A toy quadcopter lands on four soft feet, one under each motor.

- The foot fits a round plastic spigot, 3.7 mm across near its tip and 3.8 mm at its root. The tip is 2.4 mm above the ground.
- A thin cover with a 4 mm hole sits on the spigot. Its flat underside is 6.25 mm above the ground. The foot must keep it from dropping off.
- One foot may take a 20 N landing.
- It must pull off by hand, because a service hole runs up through the spigot.
- It meets floors, grass and sunlight.
- 400,000 a year.

EPDM stands sunlight and stretches, so the foot needs neither glue nor screw. Its 3.5 mm bore grips the 3.7 to 3.8 mm spigot, and a chamfer at the mouth helps it on.

The body is 8.2 mm across. That is more than twice the cover's 4 mm hole, so its top face traps the cover. It is 6.25 mm high, which fills the space from ground to cover. The bore stops 2.2 mm above the ground, which leaves solid rubber under the spigot's tip to take the landing. A 3.4 mm radius round the bottom lets the foot slide over grass and carpet instead of catching.

It is pressed in a simple mould that parts at the top face, with a pin for the bore.

CAD program (CadQuery, mm):

```python
"""Foot."""

import cadquery as cq

COVER_WALL = 0.75
SLEEVE_Z = 7
SPIGOT_D = 3.8
SPIGOT_Z = 2.4
FOOT_D = 8.2
COVER_Z = SLEEVE_Z - COVER_WALL

foot = (
    cq.Workplane("XY")
    .circle(FOOT_D / 2)
    .extrude(COVER_Z)
    .faces("<Z")
    .edges()
    .fillet(FOOT_D / 2 - 0.7)
)

# stretched over the spigot
socket = (
    cq.Workplane("XZ")
    .polyline(
        [
            (0, SPIGOT_Z - 0.2),
            ((SPIGOT_D - 0.3) / 2, SPIGOT_Z - 0.2),
            ((SPIGOT_D - 0.3) / 2, COVER_Z - 0.4),
            ((SPIGOT_D + 0.4) / 2, COVER_Z),
            (0, COVER_Z),
        ]
    )
    .close()
    .revolve(360, (0, 0, 0), (0, 1, 0))
)

result = foot.cut(socket)
```
